Any pole of a three-pole 480 V breaker must be able to trip the other two. This bar runs across all three and frees their common latch. Positions are in mm from its axis and middle: y toward the latch, z toward the front.

- Bearings: 6.3 bores in partitions 5.7 thick, 18.65 either side of the middle. The outer walls are 96.6 apart.
- Latch: a steel face at y 12 whose lower edge is at z -0.8. It pushes back with up to 43 N. A 2 thick lever moves in the middle plane.
- About 4° of turn must release it; 11° is free.
- In each pole, at 34.9 pitch: a setting screw, 1.8 left of the pole's middle, pushes at z 15.7, its tip at y -6.7, and a 6 wide armature tail strikes up to z 12.7.
- Test lever: pushes 25 to the right, at z 30 to 33.
- Return spring: 3.5 inside diameter, at z 6.7.
- 60,000 a year.

The bar touches live metal in three poles, so it has to insulate, and its release angle depends on a step under a millimetre high. One BMC moulding does both. It is compression moulded and parted at the axis, so sears and pads draw in opposite directions.

Two sears reach 11.9 mm and lap the latch by 0.8 mm, so 0.8 / 11.9 rad, about 4°, frees it. A lip on each sear rests under the latch's edge. The lap is thus the height of one moulded step, whatever the play in the bearings. The sears stand either side of the lever, and their ends carry 43 / (2 x 2.95 x 0.8) = 9 MPa.

The shaft is 6 mm across and 95.4 mm long. Each pole has a paddle with a pad facing the screw and armature; the pad spans z 11 to 17.5, so both strike it. A taller finger, 5 mm wide, meets the test lever, and a peg on the middle paddle holds the spring.

The part in FreeCAD (millimetres):

```python
"""Trip bar, drawn about its axis and middle.

CRADLE_PIVOT, LATCH_PIVOT, TRIP_AXIS and LATCH_SPRING_Z are places in the breaker: y from its load end, z from its back.
The vectors hold y and z as their .x and .y. The cradle is the lever in the middle plane, which the latch holds.
"""

import FreeCAD as App
import Part
from FreeCAD import Vector
from math import radians, tan

PITCH = 34.9
POLES = (-PITCH, 0, PITCH)
DRAFT = 0.6
CHANNELS = (26.8, 31.6, 26.8)
SHEET = 1.5
CRADLE_PIVOT = Vector(101, 45, 0)
LATCH_PIVOT = Vector(49.5, 20, 0)
TRIP_AXIS = Vector(43.5, 40.8, 0)
CRADLE_TIP = Vector(-45.5, -5.4, 0)
LATCH_SLOPE = 15  # the cradle pushes the freed latch aside at a friction of up to 0.6
TRIP_BAR_D, PADDLE_W, PADDLE_T, PADDLE_H, PAD_H, PAD_REACH = 6, 9, 3, 17.5, 6.5, 6.3
SEAR_X = 3.6
SEAR_W = 3.2
SEAR_T = 2
SEAR_REACH = 11.9
SEAR_LIP = 2
LATCH_SPRING_Z = 47.5
LATCH_SEAT_D = 3
FINGER_X = 26.5
FINGER_W = 5
FINGER_H = 32.7
LATCH_SPAN = CRADLE_PIVOT - LATCH_PIVOT
LATCH_EDGE = (LATCH_SPAN + CRADLE_TIP).y + SHEET * tan(radians(LATCH_SLOPE))
SEAR_LAP = TRIP_AXIS.y - LATCH_PIVOT.y - LATCH_EDGE

length = 2 * PITCH + CHANNELS[0] - 1.2
bar = Part.makeCylinder(TRIP_BAR_D / 2, length, Vector(-length / 2, 0, 0), Vector(1, 0, 0))

parts = []
for x in POLES:
    parts.append(Part.makeBox(PADDLE_W, PADDLE_T, PADDLE_H, Vector(x - PADDLE_W / 2, -PADDLE_T / 2, 0)))
# for the test lever
parts.append(Part.makeBox(FINGER_W, PADDLE_T, FINGER_H, Vector(FINGER_X - FINGER_W / 2, -PADDLE_T / 2, 0)))

# pads for armatures and calibration screws
inset = (PAD_REACH - PADDLE_T / 2) * tan(radians(1))
half = (PADDLE_W - 1) / 2
for x in POLES:
    parts.append(Part.makeWedge(
        x - half + inset, -PAD_REACH, PADDLE_H - PAD_H + inset,
        PADDLE_H - PAD_H, x - half,
        x + half - inset, -PADDLE_T / 2, PADDLE_H - inset,
        PADDLE_H, x + half))

# Two sears block the latch; their lips rest under the edge of its window, so that the moulded step alone sets the lap.
for reach, drop in ((SEAR_REACH, 0), (SEAR_REACH + SEAR_LIP, SEAR_LAP)):
    inset = reach * tan(radians(DRAFT))
    top = inset - drop
    for side in (-1, 1):
        x = side * SEAR_X
        parts.append(Part.makeWedge(
            x - SEAR_W / 2, 0, top - SEAR_T,
            top - SEAR_T + inset, x - SEAR_W / 2 + inset,
            x + SEAR_W / 2, reach, top,
            top - inset, x + SEAR_W / 2 - inset))

parts.append(Part.makeCone(
    LATCH_SEAT_D / 2, LATCH_SEAT_D / 2 - PADDLE_T * tan(radians(3)), PADDLE_T,
    Vector(0, 0, LATCH_SPRING_Z - TRIP_AXIS.y), Vector(0, 1, 0)))

result = bar.multiFuse(parts).removeSplitter()
Part.show(result)
```
